Whoever connects or services a belt conveyor must be able to read its maker, supply and rated load on its front; design the blank plate that bears these data, 100 a year. It lies on an upright steel wall 2.5 mm thick, which is flat from its lower edge to 111 mm up and has four 3.2 mm holes, 96 mm apart lengthwise and 51 mm in height, centred 78 mm above that edge. Dust and passing hands touch it, but it carries no load and stays dry.

The plate only has to lie flat and stay legible, so it is 1 mm aluminium sheet, painted black. Laser cutting makes the outline and holes in one step, without a punch to pay for at 100 a year.

The size is 105 × 60 mm. With its middle 78 mm above the wall's edge, it reaches up to 108 mm and so ends 3 mm below the point where the wall stops being flat; a taller plate would soon stand off the wall.

Four 3.2 mm holes match those in the wall and take 3 mm rivets, which cannot shake loose. Each hole keeps 2.9 mm of metal to the nearest edges. Between the rivet heads, a field of about 90 × 45 mm stays free for the data. The corners are rounded by 2 mm, so they do not scratch a passing hand.

The part in build123d (millimetres):

```python
"""Rating plate.

The origin is the middle of its back, 78 mm above the wall's lower edge; x runs lengthwise, y up the wall and z away from it.
"""

from build123d import *

SIDES = (-1, 1)  # each way from the middle
ON = (Align.CENTER, Align.CENTER, Align.MIN)
PLATE_R = 2
RATING_SIZE = (105, 60, 1)
RATING_RIVETS = (96, 51)
RIVET_HOLE = 3.2


def grid(dx, dy):
    return [Pos(i * dx / 2, j * dy / 2) for i in SIDES for j in SIDES]


with BuildPart() as plate:
    Box(*RATING_SIZE, align=ON)
    fillet(plate.edges().filter_by(Axis.Z), PLATE_R)
    with Locations(*grid(*RATING_RIVETS)):
        Hole(RIVET_HOLE / 2)

result = plate.part
```
